- Two of these carry an underwater camera's tilt axis, one at each end. One design must serve both.
- Datum: the tilt axis, y up; z 0 is the face toward the camera.
- Drive end: a Ø29.94 spigot enters from the far side, 12 mm long, with four M4 threads round it on a 21 mm radius at 45°.
- Idle end: a plain bush with a 12 mm seat of Ø30.1 is pressed in. Two Ø6 stop pins are also needed, at (±20.9, −6.7).
- Deck: its top is at y −14, with M6 threads at x ±39, z 6, reached from above. Between x ±28.5 it is open.
- Loads: 6 N m about the axis, which the stops take at a 22 mm radius; a 2 kg camera group.
- Sea and fresh water; 60 a year.

One plate, 12 mm thick, matches the length of both spigot and bush, and a Ø30 bore takes either. The idle end's two stop holes are reamed in every bracket; at the drive end they stay empty, as the four M4 holes do at the idle end. That costs six holes a pair and saves a second piece.

The axis is only 14 mm above the deck, too low for a ring round the bore. So the middle, 44 mm wide, hangs through the deck's opening to y −25, and feet on either side stand on the deck. The M6 screws bear 20 mm above it, at y 6, where a driver reaches them from above.

The M4 heads are countersunk into the camera's side, with 1.5 mm of metal left between them and the bore. A stop pin takes 6 / 0.022 = 273 N, and 4 mm of metal remains between its hole and the bore.

I mill it from 6061-T6 plate, drill the feet in a jig, and hard anodise it against the sea. A coat 0.05 mm thick closes a hole by about 0.05 mm, so the bore and the stop holes are cut that much larger, and measure Ø30 and Ø6 when coated.

CAD program (FreeCAD, mm):

```python
"""Tilt bracket."""

import math
import FreeCAD as App
import Part
from FreeCAD import Vector

CLEAR = {2.5: 2.7, 3: 3.4, 4: 4.5, 5: 5.5, 6: 6.6, 8: 9, 10: 10.5}
SUNK_HEAD = {3: (6.72, 2), 4: (8.96, 2.5), 5: (11.2, 3), 6: (13.44, 4), 8: (17.92, 5)}  # ISO 10642: head, key
LEAD_IN = 0.5
SIDES = (1, -1)  # +x, -x
PLATE = 25
DECK_Z = 445
DECK_TOP = DECK_Z + PLATE
TILT_Z = 484
TILT_RANGE = 90
BRACKET_T = 12
BRACKET_SCREW = 39
NOSE_R = 15
NOSE_SCREW_R = 21
TILT_RISE = TILT_Z - DECK_TOP
BRACKET_SEAT = 6
BRACKET_OUTLINE = [(22, -25, 6), (22, -TILT_RISE, 4.5), (47, -TILT_RISE, 1), (47, BRACKET_SEAT, 2), (31, BRACKET_SEAT, 4.5), (22, 24, 10)]
TILT_STOP, STOP_R, STOP_PIN, STOP_ARM = TILT_RANGE + 2, 22, (6, 26), (6, 32)  # degrees from the middle to each stop, the stop pins' radius, then diameter and length of a stop pin and of the turning pin that meets it


def outline(corners):
    """A face through corners (u, v, r): r rounds the corner."""
    points, runs = [Vector(u, v, 0) for u, v, _ in corners], []
    for k, (_, _, r) in enumerate(corners):
        at = points[k]
        back = (points[k - 1] - at).normalize()
        on = (points[(k + 1) % len(points)] - at).normalize()
        half = back.getAngle(on) / 2
        reach = r / math.tan(half)
        middle = at + (back + on).normalize() * (r / math.sin(half) - r)
        runs.append((at + back * reach, middle, at + on * reach))
    edges = []
    for (start, middle, end), (after, _, _) in zip(runs, runs[1:] + runs[:1]):
        edges.append(Part.Arc(start, middle, end).toShape())
        edges.append(Part.LineSegment(end, after).toShape())
    return Part.Face(Part.Wire(edges))


def both_sides(half):
    """The corners of a symmetric outline, from those of its +x half."""
    return [*half, *((-c[0], *c[1:]) for c in reversed(half) if c[0])]


def polar(r, angle):
    return r * math.cos(math.radians(angle)), r * math.sin(math.radians(angle))


def mirrored(points):
    return [(s * x, y) for x, y in points for s in SIDES]


def level(z, points):
    return [(x, y, z) for x, y in points]


def circle_of(r, angles):
    return [polar(r, angle) for angle in angles]


PY = Vector(0, 1, 0)
NZ = Vector(0, 0, -1)
CORNERS = (45, 135, 225, 315)


def plain(d, mouths, depth, out):
    return [Part.makeCylinder(d / 2, depth, Vector(*at), out * -1) for at in mouths]


def clearance(size, mouths, depth, out):
    return plain(CLEAR[size], mouths, depth, out)


def sunk(size, mouths, depth, out):
    head_r = SUNK_HEAD[size][0] / 2
    heads = [Part.makeCone(head_r, 0, head_r, Vector(*at), out * -1) for at in mouths]
    return clearance(size, mouths, depth, out) + heads


NOSE_SCREWS = circle_of(NOSE_SCREW_R, CORNERS)


def foot_holes(thickness, seat):
    return clearance(6, [(s * BRACKET_SCREW, seat, thickness / 2) for s in SIDES], seat + TILT_RISE, PY)


STOP_PINS = mirrored([polar(STOP_R, 90 - TILT_STOP - math.degrees(math.asin((STOP_PIN[0] + STOP_ARM[0]) / 2 / STOP_R)))])
BRACKET_HOLES = foot_holes(BRACKET_T, BRACKET_SEAT) + sunk(4, level(0, NOSE_SCREWS), BRACKET_T, NZ) + plain(STOP_PIN[0], level(0, STOP_PINS), BRACKET_T, NZ)

bracket = outline(both_sides(BRACKET_OUTLINE)).extrude(Vector(0, 0, BRACKET_T))
bracket = bracket.cut(Part.makeCylinder(NOSE_R, BRACKET_T))
bracket = bracket.cut(Part.makeCone(NOSE_R, NOSE_R + LEAD_IN, LEAD_IN, Vector(0, 0, BRACKET_T - LEAD_IN)))
for hole in BRACKET_HOLES:
    bracket = bracket.cut(hole)

result = bracket.removeSplitter()
Part.show(result)
```
